Part: a cover for the air slots in a robot pedestal, 40 a year.

The slots let warm air out of the pedestal, but they face a place where stone is cut wet, so spray comes at them from the front and the sides.

Datum: centre of the lowest slot, on the wall's outer face.
- Four slots, each 300 x 40 mm, at heights 0, 90, 180 and 270 mm.
- The wall is flat for 268 mm to each side.
- A flat strip, 480 mm wide and reaching 30 mm out, closes the top. Its underside is 458 mm up.
- Air must pass freely: the inlet should be larger than the slots together, 0.047 m².
- People walk past, so it may stand out no more than 200 mm.
- Slurry must not collect inside.

Spray comes level or falling, so I close the front, sides and top and leave the bottom open. Slurry drips out there by itself.

The hood is one sheet of 3 mm S235, laser cut and bent twice into a channel 480 mm wide and 652 mm high, whose side edges are welded to the wall. The front slopes from 22 mm out at the top, under the closing strip, to 160 mm at the mouth. Slurry runs off a slope, and the depth is where the air enters.

The mouth is 474 x 160 mm, 0.076 m², against 0.047 m² of slots. It lies 175 mm below the lowest slot's edge, so a drop from straight ahead must rise at more than 47° to get in directly. One that slants in under a front corner has about 400 mm to go to the slot's far end, and gets in if it rises at more than about 23°. Level or falling spray does neither. With the sheet's thickness the hood stands out about 163 mm, inside the 200 allowed.

The model, in OpenSCAD:

```openscad
// Vent hood. z = 0 lies on the wall, y = 0 at its open lower end.

$fn = 96;

COVER = 3;
HOOD_WIDE = 480;
HOOD_LOW = 745;
HOOD_TOP = 1397;
HOOD_OUT = [160, 22];
radius = 4;  // inside the bends
eps = 1;

x = HOOD_WIDE / 2 - COVER;
high = HOOD_TOP - HOOD_LOW;
low = HOOD_OUT[0];
top = HOOD_OUT[1];

tilt = atan((low - top) / high);
slope = norm([high, low - top]);
start = radius * tan(tilt);  // the bends begin this far up the slope

// Side view of a point s along the sloping inner face and h outside it.
function on_slope(s, h) = [
    s * cos(tilt) + h * sin(tilt),
    low - s * sin(tilt) + h * cos(tilt)
];

module along_slope() {
    translate([0, 0, low]) rotate([-tilt, 0, 0]) children();
}

// Section across the hood, grown outwards from its inner faces.
module arch(grow, deep) {
    hull() {
        for (side = [-1, 1])
            translate([side * (x - radius), -radius]) circle(radius + grow);
        translate([-x - grow, -deep]) square([2 * (x + grow), 1]);
    }
}

// Bent sheet: its inner faces are drawn to sharp corners. The metal lies outside them.
module folded() {
    along_slope()
        translate([0, slope + low, 0])
            rotate([90, 0, 0])
                linear_extrude(slope + low + eps)
                    difference() {
                        arch(COVER, low);
                        arch(0, low + eps);
                    }
}

// Outline of the sides and bends, with the bends cut square to the slope.
module side_view() {
    polygon([
        [0, 0],
        on_slope(start, -radius),
        on_slope(start, COVER + eps),
        on_slope(slope, COVER + eps),
        on_slope(slope, -radius),
        on_slope(slope + start, -radius),
        [high, 0]
    ]);
}

intersection() {
    folded();
    union() {
        rotate([90, 0, 90])
            linear_extrude(HOOD_WIDE + 2 * eps, center = true)
                side_view();
        // the flat front reaches the lower end between the bends
        along_slope()
            translate([-(x - radius), 0, -eps])
                cube([2 * (x - radius), start + eps, COVER + 2 * eps]);
    }
}
```
